Design the fixed bracket that holds a robot servo by its front and rear faces and bolts to the link behind it.

Output axis at x = y = 0. The case is 40 mm between those faces, spans y ±10 and ends at x = -30. 2 mm tapping screws go into the rear face at x = -28 and -12.5, y = ±7.75, and into the front face at (-20, ±7) and (-27, 0). Round the axis the rear face has a 14 mm pad and the front a 16.4 mm nose. Horns of 20 mm diameter turn 3 mm off both faces, and a moving bracket 5.5 mm off.

The link behind takes four M2.5 screws on a 14 mm circle, heads on the servo's side. At that face the bracket carries 3.1 N m about a line parallel to the output axis, and for a moment 5 N m when a long arm is blocked, or up to 11.6 N m when it is blocked close by. 30,000 a year, indoors.

A U bent from one strip does this, and at 30,000 a year a progressive die pays. I take S500MC steel sheet, 2 mm thick and 20 mm wide, bent to a 2 mm inside radius, and have the finished bracket zinc plated. The legs are 40 mm apart inside. 2 mm of sheet stays 1 mm under the horns.

The load twists the web between its bolts and each leg. Shared by two legs, 3.1 N m makes 3 x 1,550 / (20 x 2²) = 58 MPa in shear, about a fifth of yield. 5 N m makes 94 MPa, and 11.6 N m makes 218 MPa. The steel yields at about 290 MPa in shear, so it bears even that with a third to spare. 5052-H32 aluminium of this thickness would weigh 9 g instead of 25 g, but it yields at about 111 MPa: 11.6 N m would make about twice what it bears, and bend the web for good.

The web's inner face is at x = -34.5, which leaves 4.5 mm behind the case for screw heads. The legs end at x = -10, clear of pad and nose. The front one is rounded; the rear one stays square to hold its outer screws. The rear leg's four screw holes leave only 1.15 mm to the edge, too little to pierce cleanly, so they are drilled after bending.

CAD program (FreeCAD, mm):

```python
"""Short bracket. Origin: on the output axis, midway between the legs."""

import math
import FreeCAD as App
import Part
from FreeCAD import Vector

CASE_H = 40
CASE_X = -10  # middle of the case, from the output axis
SCREW_SPAN_X, SCREW_SPAN_Y = 36, 15.5
CORNERS = [(CASE_X + i * SCREW_SPAN_X / 2, j * SCREW_SPAN_Y / 2) for i in (-1, 1) for j in (-1, 1)]
CLEAR_D = 2.2
HORN_PCD = 14
SHEET, BRACKET_W = 2, 20  # S500MC steel: aluminium this thick would yield when the arm is blocked close by
BEND_R = 2  # the least that this sheet bears
LEG_HOLE_D, WEB_HOLE_D, BOLT_HOLE_D = 8, 5.5, 2.7
WEB_PITCH = 10
FIXED_WEB_X, FIXED_LEG_END, LEG_CORNER_R = -34.5, -10, 2
FIXED_LEG_X = FIXED_LEG_END - BRACKET_W / 2
MID_HOLES = [(x + SCREW_SPAN_Y, y) for x, y in CORNERS[:2]]
REAR_HOLES = CORNERS[:2] + MID_HOLES
FRONT_ANGLES = (90, 180, 270)  # the front leg's screws round its large hole
FRONT_HOLES = [(FIXED_LEG_X + HORN_PCD / 2 * math.cos(math.radians(a)), HORN_PCD / 2 * math.sin(math.radians(a))) for a in FRONT_ANGLES]


def channel(web_x, end_x, span):
    """A bent U about z = 0: its web's inner face at web_x, its legs reaching to end_x."""
    blocks = []
    for grow in (SHEET, 0):
        x, z = web_x - grow, span / 2 + grow
        block = Part.makeBox(end_x - x, BRACKET_W, 2 * z, Vector(x, -BRACKET_W / 2, -z))
        bends = [e for e in block.Edges if e.BoundBox.XMax < x + 0.01 and e.BoundBox.YLength > BRACKET_W / 2]
        blocks.append(block.makeFillet(BEND_R + grow, bends))
    outer, inner = blocks
    return outer.cut(inner)


def web_holes(*pitches):
    """The holes that take the next link; y is across the web, z along it."""
    spots = [(0, 0, WEB_HOLE_D)]
    for pitch in pitches:
        spots += [(i * WEB_PITCH / 2, j * pitch / 2, BOLT_HOLE_D) for i in (-1, 1) for j in (-1, 1)]
    return [Part.makeCylinder(d / 2, 3 * SHEET, Vector(FIXED_WEB_X - 2 * SHEET, y, z), Vector(1, 0, 0)) for y, z, d in spots]


bracket = channel(FIXED_WEB_X, FIXED_LEG_END, CASE_H)
corners = [
    e for e in bracket.Edges
    if e.CenterOfMass.x > FIXED_LEG_END - 0.01 and e.CenterOfMass.z < 0 and e.BoundBox.ZLength > SHEET / 2
]
bracket = bracket.makeFillet(LEG_CORNER_R, corners)

# rounds the front leg's end
bracket = bracket.cut(Part.makeBox(BRACKET_W, 2 * BRACKET_W, CASE_H, Vector(FIXED_LEG_X, -BRACKET_W, 0)))
low = Vector(FIXED_LEG_X, -BRACKET_W / 2, CASE_H / 2)
tip = Vector(FIXED_LEG_END, 0, CASE_H / 2)
high = Vector(FIXED_LEG_X, BRACKET_W / 2, CASE_H / 2)
outline = Part.Wire([Part.Arc(low, tip, high).toShape(), Part.LineSegment(high, low).toShape()])
bracket = bracket.fuse(Part.Face(outline).extrude(Vector(0, 0, SHEET))).removeSplitter()

holes = [Part.makeCylinder(LEG_HOLE_D / 2, 2 * CASE_H, Vector(FIXED_LEG_X, 0, -CASE_H))]
for spots, base_z in ((FRONT_HOLES, 0), (REAR_HOLES, -CASE_H)):
    holes += [Part.makeCylinder(CLEAR_D / 2, CASE_H, Vector(x, y, base_z)) for x, y in spots]
holes += web_holes(WEB_PITCH)

result = bracket.cut(holes)
Part.show(result)
```
